Six brake-release buttons sit in an upright row on a steel lid in the robot's side, under a guard that stands 9.2 mm proud. Passing trolleys and hanging hooks come at that guard from one side. Give me something beside it that takes the scrape first.

Datum is midway between two M4 threads in the lid, 78 mm apart on an upright line. The buttons' centres run from 42 mm below the datum to 48 mm above; cover that length. The guard's edge is 16 mm to one side of the line, and the lid's edge at least 29 mm to the other. Stay lower than the guard, so that fingers still find it. Reckon with 200 N from the side, and with oil mist.

A solid plastic strip suits a part that is there to be scraped: acetal has no paint to lose and doesn't rust. I laser cut it from 8 mm sheet, which stays 1.2 mm below the guard.

It is 98 mm long, so its ends lie at ±49 and pass the last button's centre at 48. At 16 mm wide it leaves 8 mm to the guard.

A push of 200 N at the top edge tips it with 200 × 8 = 1,600 N mm. The screws stand 8 mm from the edge it tips over, so they share 200 N, which is little for two M4. Their holes are drilled to 4.5 mm. On a plain hole even a low button head, 2.2 mm high, would stand 10.2 mm off the lid: 1 mm above the guard, where a hook catches it. So each hole has a counterbore 9 mm wide and 3 mm deep, which sinks that head 0.8 mm below the top and leaves 5 mm of acetal under it. Corners of 4 mm radius let a hook slide off.

The model, in CadQuery:

```python
"""Guard bar. The datum midway between the threads lies at x = -313, y = 545, z = 0; x points toward the guard, y up and z out of the lid."""

import cadquery as cq

CLEAR = {3: 3.4, 4: 4.5, 5: 5.5, 6: 6.6, 8: 9, 10: 11, 12: 13.5, 16: 17.5, 20: 22}

GUARD_T = 8
GUARD_BAR, GUARD_BAR_SCREWS = (-321, -305, 496, 594, 4), [(-313, 506), (-313, 584)]

u0, u1, v0, v1, r = GUARD_BAR

result = (
    cq.Workplane("XY", origin=(u0, v0, 0))
    .box(u1 - u0, v1 - v0, GUARD_T, centered=False)
    .edges("|Z")
    .fillet(r)
    .faces(">Z")
    .workplane(origin=(0, 0, 0))
    .pushPoints(GUARD_BAR_SCREWS)
    .cboreHole(CLEAR[4], 9, 3)  # keeps a low button head below the top
)
```
